- A dark window in front of one eye of a toy robot. The eye is a field of blue light dots that must show through while the rest stays hidden.
- Datum: the centre of the face, on the rear edge of the window openings.
- One opening runs from x = 0.8 to 22.2 and y = −10.2 to 10.2, with 4.2 mm outer corners, and is 1.1 mm deep. The other is the same after half a turn about the centre; one piece must serve both.
- Behind the opening's top and bottom edges is a flat ledge 0.3 mm wide. Beyond it the frame slopes away forward.
- The dot field is a block 16.4 mm square, centred at x = 12, with its front 0.1 mm behind the datum.
- It goes in from behind, before the dots, and children will press on it from the front.
- 60,000 a year.

Polycarbonate, tinted smoke, lets the dots shine through and takes a poking finger. It is injection moulded in a polished tool.

The pane is 21.2 × 20.2 mm, 0.1 mm clear of the opening all round. It is 1.2 mm thick: it fills the 1.1 mm opening flush at the front and comes back 0.1 mm to rest on the dot block. A push from outside therefore goes straight into that block.

To stop it falling out forward, a tab at the top and one at the bottom catch behind the ledge. They reach 11.4 mm from the centre, 1.2 mm past the opening's edge. They start at 8.6 mm, so they pass the dot block, whose edge is at 8.2 mm, with 0.4 mm to spare.

Top and bottom are alike, so half a turn makes it the other eye. The gate sits on a tab, where the frame hides its mark.

The part in build123d (millimetres):

```python
"""Eye pane. x across, y up, z forward; z = 0 is 7.1 mm behind the datum, the rear edge of the window openings."""

from build123d import *

DRAFT = 0.6
SKIN = 1.1
WINDOW = (45, 21, 4.5)
WINDOW_Z = 8.2
DIVIDER = 1.6
MATRIX = 16.4
MATRIX_X = 12


def outline(corners):
    """A polygon of (x, y) or (x, y, corner radius)."""
    with BuildSketch() as sketch:
        Polygon(*[c[:2] for c in corners], align=None)
        for c in corners:
            if len(c) > 2 and c[2]:
                fillet(sketch.vertices().sort_by_distance((*c[:2], 0))[0], c[2])
    face = sketch.sketch.face()
    return face if face.normal_at().Z > 0 else -face


def drawn(face, z0, z1, mode=Mode.ADD, draft=DRAFT):
    """The face raised from z0 to z1, narrower at z1 by the draft."""
    face = Pos(0, 0, z0) * (face if z1 > z0 else -face)
    return extrude(face, abs(z1 - z0), taper=draft, mode=mode)


def rib(x0, x1, y0, y1, z0, z1, mode=Mode.ADD, draft=DRAFT):
    return drawn(outline([(x0, y0), (x1, y0), (x1, y1), (x0, y1)]), z0, z1, mode, draft)


def eye(side, grow=0.0):
    w, h, r = WINDOW[0] / 2 - 0.3 + grow, WINDOW[1] / 2 - 0.3 + grow, WINDOW[2] - 0.3 + grow
    x = DIVIDER / 2 - grow
    return outline([(side * x, -h), (side * w, -h, r), (side * w, h, r), (side * x, h)])


under = WINDOW_Z - SKIN
with BuildPart() as pane:
    extrude(Pos(0, 0, under - 0.1) * eye(1, -0.1), SKIN + 0.1)
    for s in (1, -1):  # tabs behind the bezel
        rib(MATRIX_X - 6, MATRIX_X + 4, *sorted((s * (MATRIX / 2 + 0.4), s * (WINDOW[1] / 2 + 0.9))), under, under - 1.1)

result = pane.part
```
